A square truss carries a robot arm on a stand, and the arm's starts and stops twist it. This brace runs slantwise across one face of the truss and keeps it from racking.

- It joins two parallel upright tubes of 6061, Ø50, with axes 240 mm apart.
- Datum: the point where the brace's centre line meets the first upright's axis. It meets the second 147 mm higher.
- On the second upright, a level Ø20 cross tube has its centre line 16 mm above that point. On the first, the next brace starts 16 mm below the datum and slopes away downwards. Both must stay accessible for joining.
- A twist of 330 N m on the truss gives 0.8 kN along the brace, either way.
- The joints are permanent and the stand is used indoors.

Eight go into each stand, 800 a year.

The load is small, so access at the joints matters more than strength. A Ø20 × 2 tube has 113 mm² of section, and 0.8 kN makes 7 MPa. As a pinned strut over 281 mm its elastic buckling load is about 40 kN.

At Ø20 it leaves between 9 and 10 mm to the cross tube at the upper upright's surface, and about 23 mm to the next brace at the lower one. That is room to weld.

6061-T6 matches the uprights and welds to them. The tube is sawn, and each end is coped to a Ø50.2 cylinder leaning at the brace's angle, atan(147 / 240) = 31.5°. The ends then sit round the uprights with 0.1 mm of gap, and the weld has an even seam to follow. Both copes lie in the same plane, so the piece can be turned end for end.

The part in FreeCAD (millimetres):

```python
"""Diagonal. It lies along X with its middle at the origin; the brief's datum is at X = -140.7, and the uprights lean 31.5 degrees from +Z toward +X."""

import math
import FreeCAD as App
import Part
from FreeCAD import Vector

TRUSS_PITCH = 240
CHORD = (50, 2)
BRACE = (20, 2)
DIAGONAL_Z = (8, 155)
DIAGONAL_ANGLE = math.degrees(math.atan2(DIAGONAL_Z[1] - DIAGONAL_Z[0], TRUSS_PITCH))
angle = DIAGONAL_ANGLE

span = TRUSS_PITCH / math.cos(math.radians(angle))
length = span - 2 * 12
start = Vector(-length / 2, 0, 0)
part = Part.makeCylinder(BRACE[0] / 2, length, start, Vector(1, 0, 0))
part = part.cut(Part.makeCylinder(BRACE[0] / 2 - BRACE[1], length, start, Vector(1, 0, 0)))

turn = App.Rotation(Vector(0, 1, 0), angle) * App.Rotation(Vector(0, 0, 1), 90)
for way in (1, -1):
    upright = Part.makeCylinder(CHORD[0] / 2 + 0.1, 150, Vector(0, 0, -75))
    upright.Placement = App.Placement(Vector(way * span / 2, 0, 0), turn) * upright.Placement
    part = part.cut(upright)

result = part
Part.show(result)
```
